- Holds the inner ring of a thin ball bearing down on its hub, in the yaw joints of a walking robot.
- Datum: the hub's flange, on which the inner ring rests.
- Bearing: 30 x 37 x 4 mm, its width up to 0.12 under size. The inner ring is 32.2 mm outside; the outer ring begins at 34.8.
- Hub: journal 29.98 mm, ending in a flat face 5.475 mm above the datum.
- A flat fork base comes down over hub and bearing, drawn by four M2 screws of up to 0.6 kN each.
- A fixed clamp with a 35.4 mm bore surrounds the space above the bearing.
- The inner ring must be tight even when the bearing is narrow, and nothing that turns may touch the outer ring or clamp.
- 9 a year.

With a full-width bearing, 5.475 - 4 = 1.475 mm remains between the ring and the hub's end. A ring of exactly that height would leave a narrow bearing loose. I make the collar 1.675 mm high, so it stands 0.2 proud and the fork's base meets it before the hub. With the narrowest bearing 0.08 mm of nip is still left.

The bore is 30.05 mm, which slips over the journal by hand. Outside it is 33 mm: that covers the whole inner ring, stops 0.9 mm short of the outer ring and clears the clamp by 1.2 mm all round.

It is turned and bored from 6061-T6 tube and faced to length, since the height is the size that counts. Four screws at 0.6 kN press on the 105 mm² that lie on the inner ring, about 23 MPa, so aluminium is ample.

The model, in CadQuery:

```python
"""Yaw collar. z = 0 is its lower face, which lies on the inner ring, 4 mm above the hub's flange."""

import cadquery as cq

INCH = 25.4
SERVO = 30.8
HORN_H = 3.15
PILOT_PLAY = 0.05
CAGE_WALL = 3
SHIM_T = 0.3  # nominal shim under the hub; it stays 0.3 here whatever shim is fitted, since hub and collar are made to it
YAW_RING = dict(bore=30, outside=37, width=4, flange_d=39, flange_t=1, inner_d=32.2, outer_d=34.8)  # F6706ZZ
HUB_H = 6.7
YAW_MOUNT = dict(ring=YAW_RING, shoulder_d=33, clamp_d=50, clamp_pcd=44)
FORK_W = 1.625 * INCH
CAGE_BOTTOM = -SERVO - CAGE_WALL
CAGE_TOP = CAGE_BOTTOM + FORK_W


def hub_flange(mount):
    return CAGE_TOP + mount["ring"]["flange_t"] - mount["ring"]["width"] - HORN_H - SHIM_T


def collar_height(mount):
    return HUB_H - hub_flange(mount) - mount["ring"]["width"]


def ring(bore, outside, height):
    return cq.Workplane("XY").circle(outside / 2).circle(bore / 2).extrude(height)


mount = YAW_MOUNT

result = ring(mount["ring"]["bore"] + PILOT_PLAY, mount["shoulder_d"], collar_height(mount))
```
